This part joins a gripper's four posts to the adapter on the robot's wrist and holds the upper cover. Datum: tool axis and the part's underside; x and y in mm.

- Posts at (±27, ±29.5): shoulders on the underside, 5.95 mm pilots 2 mm high, M4 button-head screws from above.
- Adapter on top: M3 threads at (±31, ±5), 3 mm dowels at (29, 12.5) and (−29, −12.5), standing out 3.5 mm.
- Cover: M3 screws from above at (±33.5, ±22).
- A pump rises 2 mm above the underside within x −6 to 24, y −23 to −2, and within x −4 to 22, y −2 to 26.
- Two cover troughs dip 1.5 mm into the top, 7.1 mm wide, outward from radius 35, at y = −13 on the +x side and y = 13 on the other.
- Outer limit: radius 48.
- In a collision each post brings up to 92 N axially and 1.0 N m about a level axis.
- 1,000 a year.

The pump needs the middle, so the part becomes a flat frame round a 52 × 56 mm window. A 4 mm plate gives the M3 cover screws their thread and leaves the 2 mm pilots below the screw heads, so the posts clamp it firmly.

Each trough gets an 8.4 mm notch. Its inner edge slants along the adapter's outline, so the strip left beside the window widens from 4.6 to about 7 mm as the bending moment grows. At the narrow end, 92 N × 13.3 mm + 1.0 N m = 2.2 N m at most, and 2.2 N m / 12.3 mm³ gives 180 MPa. That decides for 7075-T6, with a factor of 2.8.

The notches' sharper inner corners, at (30.2, −17.2) and (−30.2, 17.2), have a 1 mm radius, which clears the troughs' edges by 0.1 mm. The outline's usual 2 mm would leave a 5.1 mm strip, but it would catch those edges by up to 0.6 mm, and the cover wouldn't seat.

The outline is laser-cut. The holes that locate are drilled and reamed in a jig: 6 mm for the pilots, 3.03 mm for one dowel, and 3.2 mm for the other, which only sets the angle and takes up spacing error. The adapter's screws are countersunk from below.

The model, in build123d:

```python
"""Carrier."""

from build123d import *

CLEARANCE = {2: 2.4, 2.5: 2.9, 3: 3.4, 4: 4.5}
SUNK_HEAD = 2.24  # ISO 10642 head diameter over thread diameter
DOWEL_D = 3
DOWEL_FIT = 0.03  # a dowel's holes are reamed so much under where it is pressed in, and over where it slips
DOWEL_SLIP_D = DOWEL_D + DOWEL_FIT
POST_X = 27
POST_Y = 29.5
PILOT_D = 6
CARRIER_T = 4
CARRIER_EDGE = [(30, -34.5), (38, -26), (38, -17.2), (30.2, -17.2), (33.3, -8.8), (38, -8.8), (38, 26), (30, 34.5)]  # one half, notched for a trough
CARRIER_WINDOW_X, CARRIER_WINDOW_Y, CARRIER_WINDOW_R, CARRIER_R = 52, 56, 8, 2
NOTCH_R = 1  # in the notches' acute corners, where CARRIER_R would catch the troughs' edges
ADAPTER_SCREW_X = 31
ADAPTER_SCREW_Y = 5
ADAPTER_DOWEL_X, ADAPTER_DOWEL_Y = 29, 12.5
DOWEL_CLOCK_D = 3.2  # one dowel locates the carrier; the other only clocks it, in a wider hole that takes up the error of their distance
SHELL_SCREW_X, SHELL_SCREW_Y = 33.5, 22


def mirrored(x, y):
    return [(x, y), (-x, y), (-x, -y), (x, -y)]


POSTS = mirrored(POST_X, POST_Y)
SHELL_SCREWS = mirrored(SHELL_SCREW_X, SHELL_SCREW_Y)
ADAPTER_SCREWS = mirrored(ADAPTER_SCREW_X, ADAPTER_SCREW_Y)
ADAPTER_DOWELS = [(s * ADAPTER_DOWEL_X, s * ADAPTER_DOWEL_Y) for s in (1, -1)]
CARRIER_DOWEL_HOLES = list(zip((DOWEL_SLIP_D, DOWEL_CLOCK_D), ADAPTER_DOWELS))


def carrier_outline():
    with BuildSketch() as outline:
        Polygon(*CARRIER_EDGE, *[(-x, -y) for x, y in CARRIER_EDGE], align=None)
        acute_x = CARRIER_EDGE[3][0]  # only the notches' acute corners lie at this distance
        fillet([v for v in outline.vertices() if abs(abs(v.X) - acute_x) > 0.01], CARRIER_R)
        fillet([v for v in outline.vertices() if abs(abs(v.X) - acute_x) < 0.01], NOTCH_R)
        RectangleRounded(CARRIER_WINDOW_X, CARRIER_WINDOW_Y, CARRIER_WINDOW_R, mode=Mode.SUBTRACT)
    return outline.sketch


with BuildPart() as carrier:
    extrude(carrier_outline(), amount=CARRIER_T)
    for d, places in ((3, SHELL_SCREWS), (PILOT_D, POSTS)):  # tapped M3; reamed
        with Locations(*places):
            Hole(d / 2)
    for d, place in CARRIER_DOWEL_HOLES:  # reamed
        with Locations(place):
            Hole(d / 2)
    with Locations(*[Location((x, y, 0), (180, 0, 0)) for x, y in ADAPTER_SCREWS]):
        CounterSinkHole(CLEARANCE[3] / 2, 3 * SUNK_HEAD / 2, CARRIER_T, 90)

result = carrier.part
```
